Four wheels of each tracked robot need a fixed housing for their bearings, 48 a year in all. Take the side plate's outer face as zero and measure outward.

Each housing holds two sealed 6001 bearings (28 outside, 8 wide) with a 4 mm spacer between them, starting at zero. The plate has a 22 mm shaft hole and screws coming through from inboard on a 42 mm circle, M5 × 20. Drives use the positions at 90, 210 and 330°; top wheels use 30, 150, 210 and 330°. The screws pass 6 mm of plate, and at two places another 3 mm of tray.

The wheel's hub turns from 24 mm outward. Up to there, the moving track stays outside a radius of 34 mm. Worst load is 162 N across the axis, 37.5 mm out. The bearings' outer rings must not be clamped endwise. Expect grit.

A round body in 6061-T6 can be turned, with seat and lip cut from the same axis, then drilled and tapped.

The bearing stack is 20 mm long. I make the seat 20.1 mm deep, so the housing lies on the side plate and never on the rings. For this the seat's floor and the mounting face are each held to ±0.025 mm, and the spacer's two faces to ±0.02 mm: 0.1 − 0.05 − 0.04 leaves 0.01 mm at worst, as the bearings are never wider than 8 mm. A 1.4 mm lip with a 23 mm bore keeps the bearings in, and the plate closes the other end. The lip stands 3.5 mm clear of the 16 mm spacer that turns in it, so it is the bearings' own seals that keep the grit out. The total length of 21.5 mm leaves 2.5 mm to the hub.

The load overhangs, so the outer bearing takes 162 × 33.5 / 12 = 452 N, which a 6001 carries easily.

The rim is 52 mm across and 18 mm long. The M5 screws find 14 mm of thread, or 11 mm where they also pass the tray. Beyond the rim the body narrows to 36 mm, a 4 mm wall round the seat. Six tapped holes at 60° cover both screw patterns, so one housing serves drives and top wheels.

The model, in FreeCAD:

```python
"""Bearing housing. z = 0 is its face on the side plate. The holes start at 0°: it is fitted turned by 30°, to meet the screws."""

import math
import FreeCAD as App
import Part
from FreeCAD import Vector

HOUSING_HOLES = 6
HOUSING_D, HOUSING_RIM, HOUSING_NOSE, HOUSING_PCD = 52, 18, 36, 42
BEARING, BEARING_GAP, HOUSING_LIP, LIP_BORE = (12, 28, 8), 4, 1.5, 23  # 6001
SHAFT_D, SEAT_D, BEARING_W = BEARING
BEARING_STACK = 2 * BEARING_W + BEARING_GAP
HOUSING_END_PLAY = 0.1
SEAT_DEPTH = BEARING_STACK + HOUSING_END_PLAY
LEAD_IN = 0.5


def polar(radius, count, start=0):
    return [(radius * math.cos(math.radians(a)), radius * math.sin(math.radians(a))) for a in (start + 360 * k / count for k in range(count))]


def turned(outline):
    """Returns a body of revolution about z, from its half section as (radius, z)."""
    points = [Vector(r, 0, z) for r, z in outline]
    return Part.Face(Part.makePolygon(points + points[:1])).revolve(Vector(0, 0, 0), Vector(0, 0, 1), 360)


HOUSING_POINTS = polar(HOUSING_PCD / 2, HOUSING_HOLES)
HOUSING_L = BEARING_STACK + HOUSING_LIP

r, c = HOUSING_D / 2, LEAD_IN
housing = turned([(SEAT_D / 2 + c, 0), (r - c, 0), (r, c), (r, HOUSING_RIM - c), (r - c, HOUSING_RIM), (HOUSING_NOSE / 2, HOUSING_RIM), (HOUSING_NOSE / 2, HOUSING_L - c), (HOUSING_NOSE / 2 - c, HOUSING_L),
                  (LIP_BORE / 2, HOUSING_L), (LIP_BORE / 2, SEAT_DEPTH), (SEAT_D / 2, SEAT_DEPTH), (SEAT_D / 2, c)])
housing = housing.cut([Part.makeCylinder(5 / 2, HOUSING_RIM, Vector(x, y, 0)) for x, y in HOUSING_POINTS])

result = housing
Part.show(result)
```
